This part closes the top of a hydraulic vane motor in a scrap grab's rotator and holds the upper bearing. It turns with the body round a fixed shaft. Heights are from its joint with the motor ring, upward positive.

- Ring: Ø295 outside, Ø226 register, its mouth widened to Ø234 for 2.3 mm to take an O-ring 226 × 3 that seals the joint; the motor's end face lies at −14. Chamber Ø156, 230 bar, relief at 250.
- Eight M12 screws on Ø180, from 0° every 45°, come from below with 55 kN each and reach +4. Their holes must stay free of oil.
- Ten M16 screws on Ø262, from 0° every 36°, pass down through the cover; heads below its top.
- One Ø10 dowel on Ø262, at 270°, stands 10 mm out of the ring.
- Shaft Ø95, to be sealed.
- Bearing 32020 X: cup Ø150 × 24, lower face at +4; the cage hangs 3.5 below it. Greased from the side.
- A fixed Ø232 band lies at +39; a 200 × 222 × 9 wiper closes the gap.
- Outdoors, in grit. 120 a year.

The cover has to stay flat against oil while it holds a bearing 18 mm above the motor. I turn it from thick C45 tube, drill it, and grind the motor face.

A Ø225.92 spigot, 14 mm long, enters the ring's register. The M12 holes have 21 mm of thread for the 18 mm that the screws enter. Round each one a groove 1.35 mm deep takes an O-ring, since these holes open in the pressed face.

The shaft seal sits in a Ø106 groove, 4.2 wide. Above it the bore opens to Ø140 for 6 mm, which clears the bearing's cage, and then to the press seat for the cup.

The M16 heads lie in Ø26 counterbores 20 mm deep, 4 mm below the top, with 11 mm of steel under them. A Ø206 land carries the wiper. The grease nipple sits in a side recess between two screws, and its way comes up inside the wiper, level with the bearing's top.

The part in FreeCAD (millimetres):

```python
"""Rotator cover. Its joint with the motor ring, from which the brief's heights run, lies at z = 91; z points up."""

from math import cos, radians, sin, tan
import FreeCAD as App
import Part
from FreeCAD import Vector

M12 = (12, 1.75)
M10_FINE = (10, 1)
TAP_DRILL = {M12: 10.2, M10_FINE: 9}
PILOT_PLAY = 0.08
CUP_FIT = 0.05
DOWEL_FIT = 0.03
DOWEL_D = 10
BOLT_HOLE = 17.5
DRUM_D = 295
COVER_Z = 91
DRUM_H = 122
DRUM_SCREWS = 10
DRUM_PCD = 262
SPIGOT_D = 226
WIPER_D = 206
MOTOR_TOP = 77
MOTOR_PCD = 180
SCREW_RING_D, SCREW_RING_W, SCREW_RING_DEPTH = 16, 2.4, 1.35  # grooves for the O-rings that keep the oil out of the M12 motor screws' holes
CAM_SEAT = 95
VANES = 8
UPPER_BEARING = (100, 150, 32, 24)
CAGE_ROOM = 6
UPPER_BEARING_Z = 95
SEAL_W = 4.2
SEAL_DEPTH = 5.5
UP, DOWN = Vector(0, 0, 1), Vector(0, 0, -1)


def polar(r, angle, z=0):
    return Vector(r * cos(radians(angle)), r * sin(radians(angle)), z)


def stepped(start, steps, edge=1.0, bore=False):
    """Half outline (r, z) of a stepped round or bore: (diameter, end) for each step, with a chamfer on every corner that stands out."""
    way, points = (-1 if bore else 1), []
    radii = [d / 2 for d, _ in steps]
    for k, (r, z0, z1) in enumerate(zip(radii, [start] + [z for _, z in steps], [z for _, z in steps])):
        low, high = (min(edge, way * (r - radii[n]) / 2) if 0 <= n < len(radii) else edge for n in (k - 1, k + 1))
        points += [(r - way * low, z0), (r, z0 + low)] if low > 0.2 and r else [(r, z0)]
        points += [(r, z1 - high), (r - way * high, z1)] if high > 0.2 and r else [(r, z1)]
    return points


def turned(outline):
    """Solid turned about z from a half outline (r, z)."""
    points = [Vector(r, 0, z) for r, z in outline]
    face = Part.Face(Part.makePolygon(points + points[:1]))
    return face.revolve(Vector(0, 0, 0), UP, 360)


def drilled(at, along, d, depth, **more):
    return {"at": at, "along": along, "d": d, "depth": depth, **more}


def tapped(at, along, thread, length, depth=None):
    return drilled(at, along, TAP_DRILL[thread], depth or length + 2.5 * thread[1], thread=thread, length=length)


def drillings(holes):
    """What drills (118 degrees) and taps take away."""
    tools = []
    for hole in holes:
        r, depth = hole["d"] / 2, hole["depth"]
        mouth = [(hole["thread"][0] / 2, -2), (hole["thread"][0] / 2, hole["length"]), (r, hole["length"])] if "thread" in hole else [(r, -2)]
        point = 0 if hole.get("flat") else r / tan(radians(59))
        tool = turned([(0, -2), *mouth, (r, depth), (0, depth + point)])
        tool.Placement = App.Placement(hole["at"], App.Rotation(UP, hole["along"]))
        tools.append(tool)
    return tools


DRUM_ANGLES = [k * 360 / DRUM_SCREWS for k in range(DRUM_SCREWS)]
DECK_DOWEL = polar(DRUM_PCD / 2, 270)
DWELL = 180 / VANES
SLOT_ANGLES = [DWELL + k * 2 * DWELL for k in range(VANES)]
COVER = stepped(MOTOR_TOP, [(SPIGOT_D - PILOT_PLAY, COVER_Z), (DRUM_D, DRUM_H), (WIPER_D, DRUM_H + 5)]), stepped(MOTOR_TOP, [
    (CAM_SEAT + 0.2, UPPER_BEARING_Z - CAGE_ROOM), (UPPER_BEARING[1] - 10, UPPER_BEARING_Z), (UPPER_BEARING[1] - CUP_FIT, DRUM_H + 5)], 0.5, bore=True)


def seal_groove(shaft, z):
    return Part.makeCylinder(shaft / 2 + SEAL_DEPTH, SEAL_W, Vector(0, 0, z - SEAL_W / 2))


COVER_SEAL = seal_groove(CAM_SEAT, MOTOR_TOP + 5.5)
DRUM_SEAT = DRUM_H - 20  # where the screws' heads bear
MOTOR_ANGLES = [a - DWELL for a in SLOT_ANGLES]
GREASE_ANGLE, GREASE_Z, GREASE_SEAT, GREASE_R = 342, 105, DRUM_D / 2 - 18, 88


def drum_holes(top, depth):
    """Clearance for the ten screws that hold the drum down."""
    return [drilled(polar(DRUM_PCD / 2, a, top), DOWN, BOLT_HOLE, depth + 1) for a in DRUM_ANGLES]


def dowel_hole(at, z, way, fit=-DOWEL_FIT):
    return drilled(at + UP * z, way, DOWEL_D - fit, 12)


COVER_SINKS = [drilled(polar(DRUM_PCD / 2, a, DRUM_H), DOWN, 26, DRUM_H - DRUM_SEAT, flat=True) for a in DRUM_ANGLES]
GREASE_RECESS = drilled(polar(DRUM_D / 2, GREASE_ANGLE, GREASE_Z), polar(-1, GREASE_ANGLE), 19, DRUM_D / 2 - GREASE_SEAT, flat=True)
COVER_HOLES = [
    dowel_hole(DECK_DOWEL, COVER_Z, UP),
    tapped(polar(GREASE_SEAT, GREASE_ANGLE, GREASE_Z), polar(-1, GREASE_ANGLE), M10_FINE, 10, GREASE_SEAT - GREASE_R + 2),
    drilled(polar(GREASE_R, GREASE_ANGLE, DRUM_H + 5), DOWN, 4, DRUM_H + 5 - GREASE_Z),
]
MOTOR_TAPS = [tapped(polar(MOTOR_PCD / 2, a, MOTOR_TOP), UP, M12, 21) for a in MOTOR_ANGLES]


def screw_ring_grooves():
    """A groove round each motor screw."""
    grooves = []
    for a in MOTOR_ANGLES:
        at = polar(MOTOR_PCD / 2, a, MOTOR_TOP)
        outer = Part.makeCylinder(SCREW_RING_D / 2 + SCREW_RING_W, SCREW_RING_DEPTH, at)
        grooves.append(outer.cut(Part.makeCylinder(SCREW_RING_D / 2, SCREW_RING_DEPTH, at)))
    return grooves


outside, bore = COVER
part = turned(outside + bore[::-1])
part = part.cut(COVER_SEAL)
part = part.cut(screw_ring_grooves())
for holes in (drum_holes(DRUM_H, DRUM_H - COVER_Z), MOTOR_TAPS, [*COVER_SINKS, GREASE_RECESS], *[[h] for h in COVER_HOLES]):
    part = part.cut(drillings(holes))

result = part.removeSplitter()
Part.show(result)
```
